Three of these hold a brake's fixed plate at the right distance from the magnet's pole face. Between the two lie an armature of 5.7 mm and a friction disc of 6 mm, and I want 0.25 mm of free gap left over. The whole gap may vary by 0.04 mm, and armature and disc already use 0.03 mm of that.

An M6 screw runs through the plate and each of your pieces into the magnet, tightened to about 6 kN. The armature has notches 10.3 mm wide that slide along your pieces over 0.25 mm of travel, and it leans on them with up to 333 N when the brake holds. It must neither jam nor knock. The place is dry and reaches the motor's inside temperature. The yearly number is 30,000.

The length is what matters: 5.7 + 6 + 0.25 = 11.95 mm, held to the 0.01 mm that is left of the gap's tolerance. Turning won't hold that over 30,000 pieces, so the spacer is turned a little long and both ends are ground, which also makes them parallel.

It is free-cutting steel 11SMnPb30, which comes off an automatic lathe with short chips. The outside is 10 mm, so the armature's notches have 0.3 mm of play: enough to slide, and little to knock. The bore is 6.4 mm and clears the M6 screw by 0.2 mm a side.

That leaves a ring of 46 mm². Under 6 kN it carries about 130 MPa, well below the yield of cold-drawn bar. The armature's 333 N is small against the clamp, so the piece stays put. It is a plain tube with no way round to get wrong, and is tumbled to take off the burrs.

The model, in CadQuery:

```python
"""Brake spacer."""

import cadquery as cq

BRAKE_GAP = 0.25
BRAKE_PLATE_T = 5.7
CORE_T = 2
LINING_T = 2
FRICTION_DISC_T = CORE_T + 2 * LINING_T
SPACER_D = 10
SPACER_BORE = 6.4
SPACER_L = BRAKE_GAP + BRAKE_PLATE_T + FRICTION_DISC_T

result = (
    cq.Workplane("XY")
    .circle(SPACER_D / 2)
    .circle(SPACER_BORE / 2)
    .extrude(SPACER_L)
)
```
